Three sensor leads end in M8 plugs on the flat side of an actuator's drive housing, and this part holds the plugs there while cables are screwed on and pulled. The plugs lie side by side against the housing, 16 mm apart; each has a soft round body, 9 mm in diameter and 22 mm long, and the cable's nut needs free room from the front end of that body onward. Between the plugs the housing has two M3 threads, 9 mm deep, 8 mm to each side of the middle plug's axis and 8 mm behind the front ends of the plugs' bodies. A sensor is changed together with its lead and plug, so the plugs must come free from outside with simple tools; the hall is dry and dusty, at 5 to 40 °C, and 400 parts are needed a year.

The plugs have smooth, soft bodies, so they are held by squeezing. One bar across all three does this with two screws, and frees them all when these are taken out.

The bar is 50 x 10 x 12 mm, milled on its side from acetal strip. Acetal cuts cleanly, needs no coating, and is stiff enough to press on a soft plug.

Its three grooves are 9 mm wide with round floors, and 8.7 mm deep. The lands between them meet the housing, so each plug is squeezed by 0.3 mm however hard the screws are tightened. Over the grooves 3.3 mm of material is left.

The lands are 7 mm wide, and the 3.4 mm screw holes go through their middles, with 1.8 mm on each side. M3 x 20 screws then reach 8 mm into the housing.

At 10 mm wide the bar covers less than half of each plug's length, so it can sit behind the front ends and leave the cable nuts free. The two outer end edges are rounded by 2 mm.

CAD program (OpenSCAD, mm):

```openscad
// Cable clamp. It squeezes the soft bodies of the three sensors' plugs against the flat side of the drive housing, which is z = 0.

$fn = 96;

CLEAR_3 = 3.4;
M8_BODY_D = 9;
M8_HS = [-16, 0, 16];
M8_SQUEEZED = 8.7;
LEAD_CLAMP = [10, 50, 12];
LEAD_CLAMP_R = 2;
LEAD_CLAMP_SCREW_HS = [-8, 8];
eps = 0.01;

width = LEAD_CLAMP[0];
length = LEAD_CLAMP[1];
thick = LEAD_CLAMP[2];

module bore(places, d, depth) {
    for (p = places)
        translate([p[0], p[1], p[2] - depth - eps])
            cylinder(d = d, h = depth + 2 * eps);
}

module slot(overall, d) {
    hull()
        for (s = [-1, 1])
            translate([0, s * (overall - d) / 2])
                circle(d = d);
}

module section() {
    difference() {
        hull() {
            translate([-length / 2, 0])
                square([length, thick - LEAD_CLAMP_R]);
            for (s = [-1, 1])
                translate([s * (length / 2 - LEAD_CLAMP_R), thick - LEAD_CLAMP_R])
                    circle(r = LEAD_CLAMP_R);
        }
        for (y = M8_HS)
            translate([y, 0])
                slot(2 * M8_SQUEEZED, M8_BODY_D);
    }
}

module clamp() {
    difference() {
        rotate([90, 0, 90])
            linear_extrude(width, center = true)
                section();
        bore([for (y = LEAD_CLAMP_SCREW_HS) [0, y, thick]], CLEAR_3, thick);
    }
}

clamp();
```
